- Rotating body of a 10 kg robot arm; carries base motor and shoulder drive. 500 a year, dusty shops, low moving mass.
- Datum: vertical swing axis, turret underside.
- Below: reducer, 190 mm spigot, 226 mm flange, sixteen M8 holes on a 208 mm circle.
- Base motor: shaft down, 117 mm to the near side, flange 120 mm up; 110 mm pilot, four M8 on 145 mm. Its 58 mm pinion drives a 184 mm gear, 33 to 47 mm up.
- Gear bearing, 78 × 10 mm, from 53 mm up; 72 × 8 mm seal from 70 mm up, round a 50 mm cable tube.
- Shoulder axis: horizontal, 192 mm forward, 242 mm up. Reducer seat 22 mm to the far side, 190 mm spigot, sixteen M8 on 206 mm. Motor plate seat 20 mm to the near side, 120 mm spigot; the shoulder motor's four M8 on 145 mm pass through the plate.
- Cable bracket, on the motor table: two M6, 10 and 44 mm back, 51 mm to the far side.
- Zero pins, 8 mm: into the base, 161 mm back; into the upper arm, 63 mm forward, 286 mm up.
- Peak torque: 1,225 N m swing, 1,960 N m shoulder.
- Stop blocks: under the rim, 45 to 95 kN at 175 mm radius; below the shoulder, 47 kN at 144 mm.

The body needs a closed gear chamber, a motor table and an upright shoulder seat in one stiff piece. At 500 a year that suits a cored sand casting in A356, brought to T6 and then milled. The mould parts through the swing axis, square to the shoulder axis.

The chamber is 200 mm across, 8 mm clear of the gear. Fifteen M8 threads take the reducer; the sixteenth place lies under the pinion and is left out. A solid neck carries the shoulder and spreads into the motor table through a haunch, where the shoulder's torque comes down.

Gear mesh depends on position, so the bearing seat and a 66 mm datum bore are cut together, and the base motor's pilot is placed from that bore. At the shoulder, the 190 mm reducer seat and the 120 mm bore for the motor plate are cut from one side in one clamping. Pressed 10 mm dowels take the blows at both stop blocks. The swing stop has five, 18 mm deep in the rim on a 124 mm radius: one in line with the pads and two on each side. Without the two on the near side, 95 kN puts about 75 kN on the dowel nearest the pads, even with the screws' friction taken off. That is some 430 MPa on aluminium that bears about 250 round a pin. With five, no dowel takes over 30 kN, or about 170 MPa. Seven M8 screws hold the block down. Its designer is asked to carry the foot on from 194° to 242°, with dowel holes at 217° and 236° and screw holes at 208° and 226°, which adds 0.8 kg of steel.

The model, in FreeCAD:

```python
"""Turret. The z axis is the swing axis (axis 1); z = 0 is the floor, 246 mm below the turret's underside.
Forward is -x, the near side is -y, and axis 2 is the shoulder."""

import math
import FreeCAD as App
import Part
from FreeCAD import Vector

X, Y, Z = Vector(1, 0, 0), Vector(0, 1, 0), Vector(0, 0, 1)
PITCH = {3: 0.5, 4: 0.7, 5: 0.8, 6: 1, 8: 1.25, 10: 1.5}
CLEARANCE = {3: 3.4, 4: 4.5, 5: 5.5, 6: 6.6, 8: 9, 10: 11, 16: 18}
LEAD_IN, DRAFT, STOCK, SPOT_FACE = 0.5, 1.2, 3, 2
PRESS = 0.012
DOWEL = (10, 28)
DOWEL_FIT = 0.02
HARD_DOWEL = (10, 30)  # ISO 8734, in the stop of axis 1
ZERO_PIN = 8  # with axis 1, 2 or 3 at zero, a gauge pin passes a reamed hole of one link into one of the other


def facing(at, out):
    """The plane through at that looks along out."""
    x_dir = Y if abs(out.x) > 0.01 else X
    return App.Placement(Vector(at), App.Rotation(x_dir, out.cross(x_dir), out))


def polar(r, angle):
    return r * math.cos(math.radians(angle)), r * math.sin(math.radians(angle))


def bolt_circle(at, out, d, count, start=0):
    return [facing(at, out).multVec(Vector(*polar(d / 2, start + 360 * k / count))) for k in range(count)]


SHOULDER_OUT = 192
SHOULDER_UP = 488
SERVO_130 = dict(pilot=110, pcd=145)
RV_1 = dict(pcd=208, count=16, spigot=190)
RV_2 = dict(od=222, pcd=206, count=16, spigot=190)
MODULE = 2
PINION_TEETH = 27
GEAR_TEETH = 90
MOTOR_1_Y = -MODULE * (PINION_TEETH + GEAR_TEETH) / 2
GEAR_BEARING = (60, 78, 10)
TUBE_SEAL = (50, 72, 8)
CORD, GROOVE = 2, (2.7, 1.6)  # O-ring cord; its groove, wide and deep
PLATE_RING = 126
WAY_RING = 12
CORNERS = [(1, 1), (-1, 1), (-1, -1), (1, -1)]
TURRET_FOOT = 246
ZERO_1_X = 161
STOP_DOWEL, STOP_1_DOWEL = DOWEL[1] / 2 + 0.5, 18  # the dowels take the blow, the screws only hold a block down
STOP_1_R = 124
STOP_1 = dict(
    screws=[(*polar(STOP_1_R, a), TURRET_FOOT) for a in (134, 152, 162, 172, 188, 208, 226)],
    dowels=[(*polar(STOP_1_R, a), TURRET_FOOT) for a in (124, 143, 180, 217, 236)])  # on both sides of the pads, so that none takes over 30 kN
STOP_2_R = 144
STOP_2_ANGLE = 257
STOP_2 = dict(
    screws=[Vector(*polar(STOP_2_R, a)) for a in (-8, 0, 8)],
    dowels=[Vector(*polar(STOP_2_R + 2, a)) for a in (-14.5, 14.5)])
DRUM = [(0, TURRET_FOOT - 7), (143, TURRET_FOOT - 7), (143, 258, 5), (131, 261, 5), (129, 316, 18), (0, 328)]
LUG_X, LUG_Z, LUG_SIZE, LUG_OUT = 65, 262, (27, 29), 165
TABLE_W, TABLE_TOP, TABLE_UNDER, TABLE_NEAR, TABLE_FAR = 136, 366, 326, 183, 62
TABLE_SIDE = [(TABLE_W / 2 - 2.5, -TABLE_NEAR, 13), (TABLE_W / 2 + 1.5, 0, 0), (TABLE_W / 2, TABLE_FAR, 0)]
BULGE = [(0, 262), (40, 264, 20), (40, TABLE_UNDER + 8), (0, TABLE_UNDER + 8)]
CHEEK_NEAR, CHEEK_FAR, MOTOR_2_Y, PLATE_D, PLATE_T, RV_2_Y = -24, 38, -26, 180, 6, 22
CHEEK = [(0, CHEEK_NEAR), (99, CHEEK_NEAR, 4), (101, -15, 2), (121, -13, 12), (121, 0), (120, CHEEK_FAR + STOCK), (0, CHEEK_FAR + STOCK)]
PLATE_Y, PLATE_PILOT = MOTOR_2_Y + PLATE_T, (120, 6)  # the plate's spigot sits in a bore that is cut with the seat of reducer 2
NECK = [(-296, 450), (-270, 394, 90), (-200, 340, 150), (-150, 314, 60), (-110, 306), (-44, 306), (-60, 420, 200), (-78, 515)]
HAUNCH = [(-100, 306), (-30, 306), (-30, 362), (-52, 364, 18), (-59, 420, 200), (-73, 490), (-84, 490), (-80, 410, 60), (-88, 322, 20), (-108, 314)]  # the neck's back edge
HAUNCH_FLARE = [(-11, 490), (-20, 400, 90), (-46, 368, 16), (-62, 364), (-62, 300), (60, 300), (60, 364), (36, 367, 18), (34, 490)]  # y, z: it spreads into the table
APRON = [(-301, 446, 3), (-278, 392, 110), (-204, 337, 160), (-152, 311, 60), (-84, 301), (-84, 317), (-148, 327, 50), (-196, 351, 150), (-266, 403, 100), (-285, 446, 3)]
APRON_EDGE = [(-8, 452), (-72, 416, 40), (-82, 290), (-120, 290), (-120, 452)]  # y, z
TAIL_LUG, TAIL_LUG_Y = (-73, 532, 42, 18), 26
GEAR_ROOF = 299
SEAL_Z, GREASE_R, GEAR_COLLAR, END_FLOAT = 316, 77, 104, 0.3
DATUM_BORE = (66, 33)  # bored through with the seats of axis 1; the pilot of motor 1 is placed from it
SHOULDER = Vector(-SHOULDER_OUT, 0, SHOULDER_UP)
STOP_2_AT = App.Placement(SHOULDER + Y * CHEEK_FAR, App.Rotation(Y, -STOP_2_ANGLE) * App.Rotation(X, -90))
STOP_2_BOSS = [(-258, 394), (-284, 360, 8), (-236, 328, 150), (-140, 327, 8), (-140, 394)]
SIDE = facing((0, 0, 0), -Y)  # a sketch plane with the piece's x and z; it looks toward -y
FRONT = facing((0, 0, 0), X)  # a sketch plane with the piece's y and z


def bends(corners, z=0, inset=0):
    """Start, end, middle, centre, axis and angle of the bend at each corner (x, y, size).
    An outline that is inset runs counter-clockwise."""
    spots, found = [Vector(c[0], c[1], z) for c in corners], []
    for k, corner in enumerate(corners):
        size = corner[2] if len(corner) > 2 else 0
        back = (spots[k - 1] - spots[k]).normalize()
        on = (spots[(k + 1) % len(spots)] - spots[k]).normalize()
        middle = (back + on).normalize()
        half = back.getAngle(on) / 2
        turn = math.copysign(1, on.cross(back).z)  # 1 at an outer corner, -1 at an inner one
        here = spots[k] + middle * (turn * inset / math.sin(half))
        if size:
            size -= turn * inset
        reach, centre = size / math.tan(half), here + middle * (size / math.sin(half))
        found.append((here + back * reach, here + on * reach, centre - middle * size, centre, Z * turn, 180 - 2 * math.degrees(half)))
    return found


def outline(corners, z=0, inset=0):
    """A face inside corners (x, y, size): the size rounds the corner."""
    ends, edges = bends(corners, z, inset), []
    for k, (start, end, middle, *_) in enumerate(ends):
        if (start - ends[k - 1][1]).Length > 1e-5:
            edges.append(Part.makeLine(ends[k - 1][1], start))
        if (end - start).Length > 1e-5:
            edges.append(Part.Arc(start, middle, end).toShape())
    return Part.Face(Part.Wire(edges))


def rect(w, h, r=0, at=(0, 0)):
    return [(at[0] + i * w / 2, at[1] + j * h / 2, r) for i, j in CORNERS]


def turned(profile, at=(0, 0, 0), along=Z):
    """A profile of (radius, height) revolved."""
    solid = outline(profile).revolve(Vector(0, 0, 0), Y, 360)
    return solid.transformed((facing(at, along) * SIDE).toMatrix())


def drafted(corners, height, slope):
    """An outline extruded along z, its walls leaning inward as flats and cones."""
    inset = abs(height) * math.tan(math.radians(slope))
    low, high = bends(corners), bends(corners, height, inset)
    faces = [outline(corners), outline(corners, height, inset)]
    for k, (start, end, _, centre, axis, angle) in enumerate(low):
        last, far_last, far_start = low[k - 1][1], high[k - 1][1], high[k][0]
        if (start - last).Length > 1e-5:
            faces.append(Part.Face(Part.makePolygon([last, start, far_start, far_last, last])))
        if (end - start).Length > 1e-5:
            faces.append(Part.makeLine(start, far_start).revolve(centre, axis, angle))
    solid = Part.Solid(Part.Shell(faces))
    if solid.Volume < 0:
        solid.reverse()
    return solid


def prism(corners, plane, height, slope=0):
    """An outline extruded from a plane, with draft."""
    solid = drafted(corners, height, slope) if slope else outline(corners).extrude(Z * height)
    return solid.transformed(plane.toMatrix())


def parted(corners, plane, up, down, edge=0):
    """An outline drafted both ways from a parting plane, with rounded far edges."""
    solid = prism(corners, plane, up, DRAFT).fuse(prism(corners, plane, -down, DRAFT))
    if edge:
        heights = [(e, plane.inverse().multVec(e.CenterOfMass).z) for e in solid.Edges]
        solid = solid.makeFillet(edge, [e for e, h in heights if abs(h - up) < 1e-3 or abs(h + down) < 1e-3])
    return solid


def blended(body, other, r):
    """Two solids joined, with a fillet along their meeting line."""
    joined = body.fuse(other)
    old = Part.Compound([e for e in body.Edges + other.Edges if not e.Degenerated])
    meeting = []
    for e in joined.Edges:
        if not e.Degenerated:
            middle = e.valueAt((e.FirstParameter + e.LastParameter) / 2)
            if Part.Vertex(middle).distToShape(old)[0] > 1e-4:
                meeting.append(e)
    return joined.makeFillet(r, meeting)


def flat(at, out, w, h, r, high):
    """What the machine takes away for a milled face."""
    if w == h == 2 * r:
        return Part.makeCylinder(r, high + 0.5, Vector(at), out)
    return prism(rect(w, h, r), facing(at, out), high + 0.5)


def seat(at, out, steps, island=0):
    """A stepped bore: (diameter, depth below at), each step but a spot face with a lead-in."""
    profile, top = [], 0
    for d, depth in steps:
        if depth > SPOT_FACE:
            profile += [(d / 2 + LEAD_IN, -top), (d / 2, -top - LEAD_IN)]
        profile.append((d / 2, -depth))
        top = depth
    return turned([(island / 2, 0.5), (profile[0][0], 0.5), *profile, (island / 2, -top)], at, out)


def holes(at, out, d, depth, pitch=0, through=False, head=None):
    """Equal holes; head: counterbore (d, height above at)."""
    r, end = d / 2, depth + 0.5 * through
    if head:
        profile = [(0, head[1] + 0.5), (head[0] / 2, head[1] + 0.5), (head[0] / 2, 0), (r, 0)]
    else:
        profile = [(0, 0.5), (r, 0.5)]
    profile.append((r, -end))
    if pitch and not through:  # the tap drill runs on by two pitches
        core, end = r - pitch / 2, end + 2 * pitch
        profile += [(core, -depth), (core, -end)]
    hole = turned(profile + [(0, -end)])
    return [hole.transformed(facing(p, out).toMatrix()) for p in at]


def tapped(at, out, size, depth):
    return holes(at, out, size, depth, PITCH[size])


def clear(at, out, size, depth, head=None):
    return holes(at, out, CLEARANCE[size], depth, through=True, head=head)


def reamed(at, out, d, depth, through=False):
    return holes(at, out, d, depth, through=through)


def turret_skin():
    skin = prism(APRON, SIDE, 90, DRAFT).cut(prism(APRON_EDGE, FRONT, -400))
    drum = blended(turned(DRUM), turned(BULGE, (0, MOTOR_1_Y, 0)), 4)
    for x in (-LUG_X, LUG_X):  # transport lugs
        drum = blended(drum, parted(rect(*LUG_SIZE, 6, (x, LUG_Z)), SIDE, LUG_OUT, LUG_OUT), 3)
    table = parted(rect(TABLE_W + 4, TABLE_TOP + 10 - TABLE_UNDER, 0, (0, (TABLE_TOP + TABLE_UNDER) / 2 + 1)), SIDE, TABLE_NEAR + 1, TABLE_FAR + 1)
    table_plan = [(i * x, y, r) for i in (1, -1) for x, y, r in TABLE_SIDE[::i]]
    for piece in (
            prism(APRON, SIDE, -30, DRAFT),
            drum,
            parted(rect(40, 11, 3, (ZERO_1_X - 10, TURRET_FOOT + 6.5)), SIDE, 10, 10),  # the nib for the zero pin
            blended(turned(CHEEK, SHOULDER, Y), parted(rect(*TAIL_LUG[2:], 3, TAIL_LUG[:2]), SIDE, 3, TAIL_LUG_Y), 6),
            parted(NECK, SIDE, 9, CHEEK_FAR - 2, 5),
            parted(HAUNCH, SIDE, 64, 64).common(prism(HAUNCH_FLARE, FRONT, -200)),
            parted(STOP_2_BOSS, SIDE, 4, CHEEK_FAR + STOCK),
            table.common(prism(table_plan, facing((0, 0, TURRET_FOOT), Z), 200)),
            parted(rect(TABLE_W, 24, 0, (0, TABLE_UNDER - 4)), SIDE, 104, TABLE_FAR),
            prism(rect(85, 34, 0, (0, TABLE_UNDER - 8)), SIDE, -MOTOR_1_Y, DRAFT)):
        skin = skin.fuse(piece).removeSplitter()
    return skin


def turret_room():
    """Gear chamber, pinion well and cable well"""
    chamber = turned([(0, 230), (92, 230), (92, 271, 2), (100, 271, 4), (100, 306, 10), (54, 308, 4), (50, GEAR_ROOF, 2), (31, GEAR_ROOF), (31, 329), (42, 333, 4), (42, 380), (0, 380)])
    well = turned([(0, 274), (31, 274, 3), (31, 336, 4), (52, 346, 4), (52, 380), (0, 380)], (0, MOTOR_1_Y, 0))
    return chamber.fuse(well).removeSplitter()


def turret_pockets():
    """The recesses on both faces of the cheek, which the pattern draws by itself"""
    return [turned([(0, 4), (91, 4), (92, RV_2_Y + STOCK), (108, RV_2_Y + STOCK), (109, CHEEK_FAR + 4), (0, CHEEK_FAR + 4)], SHOULDER, Y),
            turned([(0, 5), (46.2, 5), (46, 0), (47, -17), (53, -17), (54, CHEEK_NEAR - 1), (0, CHEEK_NEAR - 1)], SHOULDER, Y)]


TURRET_FACES = dict(
    foot=flat((0, 0, TURRET_FOOT), -Z, 300, 300, 150, 8),
    reducer_1=seat((0, 0, TURRET_FOOT), -Z, [(RV_1["spigot"], 26)]),
    bearing=seat((0, 0, GEAR_ROOF), -Z, [(GEAR_BEARING[1] + PRESS, GEAR_BEARING[2] + END_FLOAT), (TUBE_SEAL[1], SEAL_Z + TUBE_SEAL[2] - GEAR_ROOF), DATUM_BORE]),
    motor_pad=flat((0, MOTOR_1_Y - 4, TABLE_TOP), Z, 180, 144, 1, 6),
    bracket_pad=flat((35, 10, TABLE_TOP), Z, 106, 130, 10, 6),
    motor_1=seat((0, MOTOR_1_Y, TABLE_TOP), Z, [(SERVO_130["pilot"], 8)]),
    plate=seat(SHOULDER + Y * CHEEK_NEAR, -Y, [(PLATE_D, PLATE_Y - CHEEK_NEAR)], GEAR_COLLAR),
    plate_ring=seat(SHOULDER + Y * PLATE_Y, -Y, [(PLATE_RING + 2 * CORD, GROOVE[1])], GEAR_COLLAR),
    cheek=flat(SHOULDER + Y * CHEEK_FAR, Y, 250, 250, 125, STOCK),
    stop_face=flat(SHOULDER + Vector(-26, CHEEK_FAR, -125), Y, 176, 88, 10, STOCK),
    reducer_2=seat(SHOULDER + Y * CHEEK_FAR, Y, [(RV_2["od"] + 2, CHEEK_FAR - RV_2_Y), (RV_2["spigot"], CHEEK_FAR - 1.5), (PLATE_PILOT[0], CHEEK_FAR - PLATE_Y)]))
TURRET_HOLES = dict(
    reducer_1_screws=tapped([p for p in bolt_circle((0, 0, TURRET_FOOT), -Z, RV_1["pcd"], RV_1["count"]) if p.y > 1 - RV_1["pcd"] / 2], -Z, 8, 17),  # none under the pinion
    stop_1=tapped(STOP_1["screws"], -Z, 8, 17.5),
    stop_1_dowels=reamed(STOP_1["dowels"], -Z, HARD_DOWEL[0] - DOWEL_FIT, STOP_1_DOWEL),
    stop_1_drifts=clear([(*polar(136, a), TURRET_FOOT) for a in (166, 194)], -Z, 4, 16),  # a drift through these knocks the block off its dowels
    zero_1=reamed([(ZERO_1_X, 0, TURRET_FOOT + 1)], -Z, ZERO_PIN, 12, True),
    motor_1_screws=tapped(bolt_circle((0, MOTOR_1_Y, TABLE_TOP), Z, SERVO_130["pcd"], 4, 45), Z, 8, 18),
    bracket=tapped([(x, 51, TABLE_TOP) for x in (10, 44)], Z, 6, 12),
    motor_2_screws=tapped(bolt_circle(SHOULDER + Y * PLATE_Y, -Y, SERVO_130["pcd"], 4, 45), -Y, 8, 16.5),  # blind, as grease lies behind
    grease_way=clear([SHOULDER + Y * (PLATE_Y + GROOVE[1]) + Z * GREASE_R], -Y, 10, 21, (WAY_RING + 2 * CORD, GROOVE[1])),
    grease=holes([(0, MOTOR_1_Y - 39, 308)], -Y, 10, 10, 1, True, (16, 2)),
    vent=holes([(83, 30, 317.5)], Z, 10, 12, 1, True, (16, 4)),
    reducer_2_screws=tapped(bolt_circle(SHOULDER + Y * RV_2_Y, Y, RV_2["pcd"], RV_2["count"]), Y, 8, 17),
    stop_2=tapped([STOP_2_AT.multVec(p) for p in STOP_2["screws"]], Y, 10, 23),
    stop_2_dowels=reamed([STOP_2_AT.multVec(p) for p in STOP_2["dowels"]], Y, DOWEL[0] - DOWEL_FIT, STOP_DOWEL),
    stop_2_drift=clear([STOP_2_AT.multVec(Vector(*polar(STOP_2_R + 10, 4)))], Y, 4, CHEEK_FAR + 4),
    zero_2=reamed([(TAIL_LUG[0] + 10, TAIL_LUG_Y, TAIL_LUG[1])], Y, ZERO_PIN, TAIL_LUG_Y + 3, True))
LUG_HOLES = {name: tapped([(x, s * LUG_OUT, LUG_Z) for x in (-LUG_X, LUG_X)], Y * s, 10, 18) for name, s in (("near_lugs", -1), ("far_lugs", 1))}


def make_turret():
    """Cuts the casting's rooms, its faces and seats, then its holes."""
    turret = turret_skin()
    for tool in (turret_room(), *turret_pockets(), *TURRET_FACES.values()):
        turret = turret.cut(tool).removeSplitter()
    drills = [tool for group in (TURRET_HOLES, LUG_HOLES) for tools in group.values() for tool in tools]
    return turret.cut(drills).removeSplitter()


result = make_turret()
Part.show(result)
```
